Each leg of a steel sawhorse ends in a square tube, 25 mm outside with 2 mm corner radii and a 23 mm bore. The tube leans 19.2° from vertical and is cut level, 3 mm above the floor. A foot has to fill that gap, grip smooth or wet floors without marking them, and stay on when the sawhorse is dragged or carried. It carries up to 980 N, lives outdoors, and must go on with one push at the bench. Need: 240,000 a year.

Grip without marks calls for a soft but tough material: TPE of 95 Shore A, injection moulded. The sole is 3 mm thick and lies at the 19.2° of the cut, so it sits flat on the floor. The tube's 1 mm edge presses on it with about 10 MPa, which needs a test.

A hollow spigot reaches 12 mm up the tube's axis. Its body is 22 mm across at the base, loose in the bore, and eight ribs, two on each side, stand out to 23.6 mm. Only the ribs are squeezed, by 0.3 mm a side, so one push seats the foot and tube tolerances matter little. Chamfered rib ends lead it in.

The spigot's walls thin from 1.5 mm at the sole to 0.9 mm at the rim, since both faces have draft, and are quick to cool. One degree of draft on all but the ribs' narrow outer faces, which so soft a material forgives, frees it from the mould, which parts along the slanted sole, so there is no undercut. A 0.6 mm radius eases the corner between cavity and sole.

The model, in CadQuery:

```python
"""Foot. The origin is the middle of the tube's cut end and Z runs up the tube's axis, so the floor lies at a slant."""

from math import asin, atan2, cos, degrees, hypot, radians, sin, tan
import cadquery as cq

FOOTPRINT = 582
TUBE, TUBE_R = 25, 2
WALL = 1
CORNER_R = 3
PIVOT_Y = 36
PIVOT_Z = 696
REACH = FOOTPRINT / 2 - PIVOT_Y
SPLAY = degrees(atan2(REACH, PIVOT_Z) - asin(TUBE / 2 / hypot(REACH, PIVOT_Z)))
SOLE = 3  # of the foot plug
PLUG_DEPTH, PLUG_WALL, RIB_W, RIB_PITCH, RIB_H, RIB_GRIP, DRAFT = 12, 1.2, 1.2, 11, 0.5, 0.6, 1


def plug_seat(slant):
    a = radians(slant)
    return cq.Plane(origin=(0, 0, 0), xDir=(1, 0, 0), normal=(0, -sin(a), cos(a)))


def rounded_square(size, radius):
    return cq.Sketch().rect(size, size).vertices().fillet(radius)


bore = TUBE - 2 * WALL
corner = TUBE_R
slant = SPLAY
cap = SOLE

seat, low = plug_seat(slant), TUBE / 2 * tan(radians(slant))
body, height = bore - 2 * RIB_H, PLUG_DEPTH + low

rib_h = height - 1
rib_top = RIB_W / 2 - rib_h * tan(radians(DRAFT))
rib = (
    cq.Workplane("XZ", origin=(0, 0, -low))
    .polyline([(-RIB_W / 2, 0), (RIB_W / 2, 0), (rib_top, rib_h), (-rib_top, rib_h)])
    .close()
    .extrude((bore + RIB_GRIP) / 2, both=True)
    .faces(">Z")
    .edges("|X")
    .chamfer(2 * RIB_H)
)
ribs = rib.translate((RIB_PITCH / 2, 0, 0)).union(rib.translate((-RIB_PITCH / 2, 0, 0)))

cavity = (
    cq.Workplane("XY", origin=(0, 0, height - low))
    .placeSketch(rounded_square(body - 2 * PLUG_WALL, CORNER_R - PLUG_WALL))
    .extrude(-height, taper=DRAFT)
)
above_seat = cq.Workplane(seat).box(2 * TUBE, 2 * TUBE, 2 * TUBE, centered=(True, True, False))
plug = (
    cq.Workplane("XY", origin=(0, 0, -low))
    .placeSketch(rounded_square(body, CORNER_R))
    .extrude(height, taper=DRAFT)
    .union(ribs)
    .union(ribs.rotate((0, 0, 0), (0, 0, 1), 90))
    .cut(cavity)
    .intersect(above_seat)
)

sole = (
    cq.Workplane("XY", origin=(0, 0, low))
    .placeSketch(rounded_square(TUBE, corner))
    .extrude(-TUBE, taper=DRAFT)
    .intersect(cq.Workplane(seat).rect(2 * TUBE, 2 * TUBE).extrude(-cap))
)

result = (
    plug.union(sole)
    .faces(cq.selectors.NearestToPointSelector((0, 0, 0)))
    .edges()
    .fillet(PLUG_WALL / 2)
)
```
